Each side of a tilting camera head needs a pivot. The same piece must serve on both sides, so that makes 40,000 a year.

Zero is the head's outer mounting face; outwards is positive. Behind it the plastic has a hole that narrows from 10.2 to 9.9 mm. Then comes a steel cradle, from −13 to −15.5 mm, with a 10 mm hole and three M2.5 threads on a 9 mm radius. The cradle must be located, not just the plastic.

Outside, a 10 × 19 × 5 mm ball bearing sits from 7 to 12 mm and slides on during assembly. It is pressed towards the head with up to 64 N. One side also carries a belt pulley with a 12.2 mm bore, seated at 2.5 mm. It has three pegs, 2.58 × 2.2 mm, and three M2 screws, on the same 9 mm radius, 30° and 60° on from the cradle's threads.

A picture lead with a 5 × 1.5 mm plug passes through the middle. A hand can put 120 N on one bearing.

The journal must run true to the shoulder's end face, which seats the bearing, and to the peg holes, which centre the pulley. So I turn the piece from free-cutting steel bar, drill the peg holes with a driven tool in the same chucking, and blacken it.

A 9.8 mm pilot reaches back 15.5 mm, through the plastic and the full thickness of the cradle, so steel locates steel. A collar of 24 × 2.5 mm rests on the head and has room for all nine holes on the 9 mm radius: three for the long screws into the cradle, three M2 threads and three peg holes. The idle side leaves the last six empty, which is cheaper than a second part.

The 12 mm shoulder guides the pulley on with 0.1 mm of play all round; the pegs, pressed into 2.5 mm holes, centre it. The shoulder ends at 7 mm, where it gives the bearing's inner ring a 1 mm step. The journal is 9.99 mm, so the ring slides on.

The 7.2 mm bore passes the plug, and both mouths are chamfered for the lead. At the collar 120 N bends the tube by 120 × 7 / 148 = 6 MPa.

The part in CadQuery (millimetres):

```python
"""Trunnion."""

import cadquery as cq

SHEET = 2.5
PIVOT_X, PIVOT_BORE, PILOT_D, COLLAR_D, COLLAR_T, SHOULDER_D, MOUTH = 43, 7.2, 9.8, 24, 2.5, 12, 0.5
BOLT_R = 9
BOLT_CLEAR = 2.9
PEG_D = 2.5
JOURNAL_D = 10
JOURNAL_PLAY = 0.01
LEAD_IN = 0.3
BEARING_AT = 7
TRUNNION_L = 12.5
CRADLE_X = 30
TRUNNION_PILOT = PIVOT_X - CRADLE_X + SHEET
BOLTS = 90  # angle of the first of three
PULLEY_BOLTS, PEGS = (BOLTS + a for a in (60, 30))


def pivot_profile(reach, length):
    """The outside of the trunnion, as corners (radius, height)."""
    pilot, collar, shoulder, journal = PILOT_D / 2, COLLAR_D / 2, SHOULDER_D / 2, (JOURNAL_D - JOURNAL_PLAY) / 2
    return [(pilot - LEAD_IN, -reach), (pilot, LEAD_IN - reach), (pilot, 0), (collar, 0), (collar, COLLAR_T), (shoulder, COLLAR_T),
            (shoulder, BEARING_AT), (journal, BEARING_AT), (journal, length - LEAD_IN), (journal - LEAD_IN, length)]


reach = TRUNNION_PILOT
length = TRUNNION_L

result = (
    cq.Workplane("XZ")
    .polyline([(PIVOT_BORE / 2, -reach), *pivot_profile(reach, length), (PIVOT_BORE / 2, length)])
    .close()
    .revolve(360, (0, 0), (0, 1))
    .edges(cq.selectors.RadiusNthSelector(0))
    .chamfer(MOUTH)  # both mouths of the bore, so that no sharp edge touches the lead
)

for start, d in ((BOLTS, BOLT_CLEAR), (PULLEY_BOLTS, 2), (PEGS, PEG_D)):
    holes = cq.Workplane("XY").polarArray(BOLT_R, start, 360, 3).circle(d / 2).extrude(COLLAR_T)
    result = result.cut(holes)
```
